A hinged cutting head rests on the tip of an M5 levelling screw. The head's housing is cast aluminium, and its underside needs something for the screw to bear on.

- Datum: a spot-faced seat 11 mm across on the housing's underside, with the screw's axis through its centre.
- The floor above the seat is 3.5 mm thick. Gears turn 2 mm above its inner face, so nothing may stand out there.
- The screw's flat tip is 4 mm across. It meets the seat squarely only when the head is down.
- The hinge axis is 53 mm to one side and 8.5 mm above the seat.
- Resting load about 50 N, with knocks when the head is dropped back.
- The level must hold over years of use, in scale and damp.
- 400 needed a year.

Resting pressure is small: 50 N on a 4 mm tip is 4 MPa. The harm comes when the head drops back. It is level again by the time it meets the tip, but the blow is many times the resting load and falls on the same 4 mm. Aluminium would dent there, and the torch would lose its level.

So the pad is C45 steel, turned from bar and blackened. Its head is 10 mm across, which fits the 11 mm seat and leaves 3 mm round the tip, and 1.5 mm thick.

A stub of 5.03 mm presses into a 5 mm reamed hole, so no screw head is needed on the gear side. It is 3 mm long in a 3.5 mm floor and ends 0.5 mm below the gear room. Chamfers of 0.3 mm start the press fit and break the head's edge.

CAD program (build123d, mm):

```python
"""Rest pad. Takes the tip of the levelling screw, which would dent the aluminium."""

import math
from build123d import *

PRESS = 0.03  # interference of pressed pieces
REST_D = 10
REST_T = 1.5
REST_SHANK_D = 5
REST_SHANK_L = 3


def outline(*points, plane=Plane.XY, radius=0):
    with BuildSketch(plane) as sketch:
        turning = sum(a[0] * b[1] - b[0] * a[1] for a, b in zip(points, points[1:] + points[:1]))
        Polygon(*(points if turning > 0 else points[::-1]), align=None)
        if radius:
            fillet(sketch.vertices(), radius)
    return sketch.sketch


def section(*points):
    """Half the section of a round piece through points (diameter, z)."""
    points = [p for k, p in enumerate(points) if p != points[k - 1]]
    return outline(*[(d / 2, z) for d, z in points], plane=Plane.XZ)


def steps(start, *lengths, bore=0):
    """Half the section of a stepped round: it starts at a height and goes on by (diameter, height where that ends)."""
    points, z = [(bore, start)], start
    for d, end in lengths:
        points += [(d, z), (d, end)]
        z = end
    return section(*points, (bore, z))


def rims(part, *circles):
    """The round edges (diameter, z) about the axis."""
    found = [e for e in part.edges().filter_by(GeomType.CIRCLE) if math.hypot(e.arc_center.X, e.arc_center.Y) < 1e-3]
    return [e for e in found if any(abs(2 * e.radius - d) < 1e-3 and abs(e.arc_center.Z - z) < 1e-3 for d, z in circles)]


stub = REST_SHANK_D + PRESS
with BuildPart() as pad:
    revolve(steps(-REST_T, (REST_D, 0), (stub, REST_SHANK_L)))
    chamfer(rims(pad, (REST_D, -REST_T), (stub, REST_SHANK_L)), 0.3)

result = pad.part
```
